Screw cap for the pesticide tank of a spraying drone, opened at every refill by a gloved hand.

- Neck: 74 mm outside, with a moulded right-hand thread of 6 mm pitch. The ridge is 2.4 mm high and 3.2 mm wide at its foot, with 15° flanks. It makes two turns and starts 16.8 mm below the mouth.
- Gasket: a foam ring, 74.1 mm outside, 60 mm inside and 3 mm thick, squeezed to 2 mm on the mouth.
- Air must enter as the tank empties. The vent valve snaps into an 8 mm hole in a 3 mm wall.
- About 2 N m by hand closes it.
- Moulded necks vary, so the threads need generous play.
- The workshop has lathes, but no mould with an unscrewing core.
- 500 a year.

Polypropylene withstands farm chemicals and moulds cheaply. The thread is the difficulty: without an unscrewing core, the cap can't leave a mould that forms it. I mould the cap with a plain bore and cut the thread on a lathe, which is bearable at 500 a year.

The bore is 74.8 mm, so the cap overlaps the neck's ridge by 2 mm all round. The groove has 0.4 mm of play on the radius and 0.6 mm along the axis for uneven necks. A relief one pitch wide lets the tool run out under the gasket's seat, and a chamfer at the rim starts the cap on the neck.

Outside, it is 86 mm across and 24 mm high. Sixteen ribs, standing 1.1 mm proud, give a wet glove its grip, and about 2 mm of wall remains behind the groove. The top is 3 mm thick, as the vent valve requires, with its 8 mm hole 10 mm off centre.

CAD program (build123d, mm):

```python
"""Filler cap."""

import math
from build123d import *

DRAFT = 1
THREAD_FLANK = 15
NECK_D = 74
CAP_D, CAP_H, CAP_WALL, CAP_RIBS, CAP_PITCH, CAP_RIB_H = 86, 24, 3, 16, 6, 1.1
RIDGE_TURNS, RIDGE_DEEP, RIDGE_FOOT = 2, 0.4, 0.54  # trapezoidal threads; depth and foot in pitches
RIDGE_PLAY, RIDGE_END_PLAY = 0.4, 0.6  # on the radius, and along the neck
CAP_LEAD, CAP_SEAT = 1.8, 1.5  # the rim's chamfer; the gasket's seat, under which a relief one pitch wide lies. The caps' threads are cut on the lathe, for want of an unscrewing core
GASKET_GAP = 2
VENT_D, VENT_X = 8, -10
UP = (Align.CENTER, Align.CENTER, Align.MIN)


def tan(degrees):
    return math.tan(math.radians(degrees))


def rounded(corners, inset=0, plane=Plane.XY):
    """A face from anticlockwise corners (x, y, radius), with every side moved inward by inset."""
    points, radii = [], []
    for a, b, c in zip(corners[-1:] + corners[:-1], corners, corners[1:] + corners[:1]):
        u, v = (Vector(b[0] - a[0], b[1] - a[1]).normalized(), Vector(c[0] - b[0], c[1] - b[1]).normalized())
        points.append(Vector(b[0], b[1]) + Vector(-u.Y - v.Y, u.X + v.X) * (inset / (1 + u.dot(v))))
        radii.append(b[2] and max(b[2] - math.copysign(1, u.cross(v).Z) * inset, 0.8))
    arcs = []
    for a, b, c, r in zip(points[-1:] + points[:-1], points, points[1:] + points[:1], radii):
        u, v = (a - b).normalized(), (c - b).normalized()
        half = math.acos(u.dot(v)) / 2
        arcs.append((b + u * (r / math.tan(half)), b + (u + v).normalized() * (r / math.sin(half) - r), b + v * (r / math.tan(half))))
    edges = []
    for arc, following, r in zip(arcs, arcs[1:] + arcs[:1], radii):
        edges += ([Edge.make_three_point_arc(*arc)] if r else []) + [Edge.make_line(arc[2], following[0])]
    return plane * Face(Wire(edges))


def box_corners(x0, x1, y0, y1, r):
    return [(x0, y0, r), (x1, y0, r), (x1, y1, r), (x0, y1, r)]


def turned(profile, axis=Axis.Z):
    """A solid of revolution from (radius, z) corners, or from (x, radius) corners about Axis.X."""
    with BuildPart() as solid:
        with BuildSketch(Plane.XZ):
            Polygon(*profile, align=None)
        revolve(axis=axis)
    return solid.part


def helix_turn(pitch, r, width, radii, flank):
    """One right-hand turn of a trapezoid, from +x at z = 0. It lies between two radii, has this width at r, and narrows outward by the flank angle."""
    with BuildPart() as turn:
        with BuildSketch(Plane.XZ):
            Polygon(*[(radii[k], s * (width / 2 - (radii[k] - r) * tan(flank))) for k, s in ((0, -1), (1, -1), (1, 1), (0, 1))], align=None)
        sweep(path=Helix(pitch, pitch, r, mode=Mode.PRIVATE), is_frenet=True)
    return turn.part


def thread_turn(neck_d, pitch, inner, outer, play=0):
    """One turn of a neck's thread, or with play of its cap's groove, from inner to outer beyond the neck's radius."""
    r = neck_d / 2
    return helix_turn(pitch, r, RIDGE_FOOT * pitch + play, (r + inner, r + outer), THREAD_FLANK)


def ridge_start(pitch):
    """From the neck's mouth."""
    return -(RIDGE_TURNS + 0.8) * pitch


def groove_start(pitch, height):
    """From the cap's rim; the gasket lifts the cap until its thread bears under the neck's."""
    return ridge_start(pitch) + height - CAP_WALL - GASKET_GAP + RIDGE_END_PLAY / 2 - 0.01


def groove_floor(neck_d, pitch):
    return neck_d / 2 + RIDGE_DEEP * pitch + RIDGE_PLAY


def cap_skin(d, height, ribs):
    """A ribbed screw cap as a solid, its rim on z = 0."""
    with BuildPart() as cap:
        Cone(d / 2 - CAP_RIB_H, d / 2 - CAP_RIB_H - 0.4, height, align=UP)
        fillet(cap.faces().sort_by(Axis.Z)[-1].edges(), 3)
        for k in range(ribs):
            extrude(Rot(0, 0, 360 * k / ribs) * rounded(box_corners(d / 2 - 3.5, d / 2, -2.6, 2.6, 1.2)), height - 5, taper=DRAFT)
    return cap.part


def cap_core(neck_d, height):
    """The room in a cap as it is moulded."""
    r, deep = neck_d / 2 + RIDGE_PLAY - 0.15, height - CAP_WALL
    return turned([(0, 0), (r, 0), (r - deep * tan(DRAFT), deep), (0, deep)])


def filler_cap_moulding():
    with BuildPart() as cap:
        add(cap_skin(CAP_D, CAP_H, CAP_RIBS))
        add(cap_core(NECK_D, CAP_H), mode=Mode.SUBTRACT)
        add(turned([(28, CAP_H), (28.6, CAP_H - 0.8), (31.4, CAP_H - 0.8), (32, CAP_H)]), mode=Mode.SUBTRACT)
        with Locations((VENT_X, 0, CAP_H)):
            Hole(VENT_D / 2, CAP_WALL)
    return cap.part


moulding = filler_cap_moulding()
neck_d = NECK_D
pitch = CAP_PITCH
height = CAP_H

r, floor, deep = neck_d / 2 + RIDGE_PLAY, groove_floor(neck_d, pitch), height - CAP_WALL - CAP_SEAT
relief = deep - pitch
with BuildPart() as cap:
    add(moulding)
    add(turned([(r - 2, 0), (floor + 0.1, 0), (r, CAP_LEAD), (r, relief), (floor, relief), (floor, deep), (r - 2, deep)]).rotate(Axis.Z, 200), mode=Mode.SUBTRACT)
    turn = thread_turn(neck_d, pitch, -0.2, floor - neck_d / 2 - 0.01, RIDGE_END_PLAY)
    for k in range(RIDGE_TURNS + 1):  # from before the rim, and out into the relief
        add(Pos(0, 0, groove_start(pitch, height) + (k - 0.75) * pitch) * Rot(0, 0, 90) * turn, mode=Mode.SUBTRACT)

result = cap.part
```
